A low equipment cabinet on castors needs its long front side closed. Sizes are from the middle of the frame's front face, x along it and z up.

- The frame has M4 threads at (±470, ±140) and (±170, -234.5). It was welded before drilling, and is painted.
- Frame tubes, 40 mm wide, back the opening: uprights centred at x = ±480, rails at z = ±234.5.
- The end covers start at x = ±481.
- The cabinet's top has a skirt that hangs down to z = 207.5, with its inner face 12 mm in front of the frame. The space behind it is free up to z = 254.
- The front castors swivel below this side, at x = ±423. Turned forward, they reach 65 mm in front of the frame, and up to z = -277.5.
- Service staff must be able to take this side off with the top in place.
- An earth lead with an M4 ring terminal arrives inside at (365, -130).
- It gets knocks from feet and is wiped with disinfectant.
- 120 a year.

This closes an opening that has tube behind all four edges, so it needs no folds for stiffness. A flat 1.5 mm DC01 sheet, laser-cut and powder coated, does it at 5.5 kg.

It is 958 x 490 mm. The length leaves 2 mm to each end cover. The top edge, at z = 245, is tucked 37.5 mm behind the skirt, so no screws are needed up there. With the six screws out, the panel drops 38 mm, clears the skirt and comes away forward. That takes its lower edge to z = -283, so a castor that is turned forward stops it 5.5 mm early. In that case the cabinet is first rolled sideways until the castor trails along the front, where it stays 28 mm behind the frame's face. Swinging the lower edge out over the castor instead would pull on the earth lead.

The screw holes are 5.3 mm for M4, which gives 0.65 mm each way for a welded frame and the paint. A 4 mm hole at (365, -130) takes a pressed-in earth stud. The corners have a 2 mm radius, and the cut edges are broken by hand before coating, since the sheet is too large for our tumbler.

The model, in OpenSCAD:

```openscad
// Front panel, laid flat with its outside up: y is the brief's z, and z = 0 is the frame's front face.

$fn = 96;

CAB_H = 650;
TOP_WALL = 3;
TUBE = 40;
FRAME_L = 1000;
CASTOR_H = 128;
CASTOR_PLATE = [110, 100, 10];
LOW_Z = CASTOR_H + CASTOR_PLATE[2] + TUBE / 2;  // axis of the lower rails
HIGH_Z = CAB_H - TOP_WALL - TUBE / 2;  // axis of the upper rails
MID_Z = (LOW_Z + HIGH_Z) / 2;
RAIL_HOLES = [-430, -170, -110, 170];
UPRIGHT_HOLES = [-140, 140];
// the frame is drilled and tapped after welding
UPRIGHT_X = (FRAME_L - TUBE) / 2;
UPRIGHT_COLUMN = 10;
COVER_HOLE = 5.3;
PANEL_T = 1.5;
PANEL_H = 490;
PANEL_GAP = 2;
PANEL_END = UPRIGHT_X - PANEL_GAP / 2;
RAIL_LEVELS = [LOW_Z - MID_Z, HIGH_Z - MID_Z];
FRONT_SCREWS = concat(
    [for (i = [1, 3]) [RAIL_HOLES[i], RAIL_LEVELS[0]]],
    grid(2 * (UPRIGHT_X - UPRIGHT_COLUMN), 2 * UPRIGHT_HOLES[1])
);
PANEL_STUD = [365, -130];
STUD_D = 4;

// Four points at the corners of dx by dy, about (x, y).
function grid(dx, dy, x = 0, y = 0) =
    [for (i = [-1, 1], j = [-1, 1]) [x + i * dx / 2, y + j * dy / 2]];

module holes(places, d) {
    for (p = places)
        translate(p) circle(d = d);
}

module plate(size, corner = 2) {
    offset(r = corner)
        square([size[0] - 2 * corner, size[1] - 2 * corner], center = true);
}

module side_panel(start, end, t, screws, stud) {
    linear_extrude(height = t)
        difference() {
            translate([(start + end) / 2, 0]) plate([end - start, PANEL_H]);
            holes(screws, COVER_HOLE);
            holes([stud], STUD_D);
        }
}

side_panel(-PANEL_END, PANEL_END, PANEL_T, FRONT_SCREWS, PANEL_STUD);
```
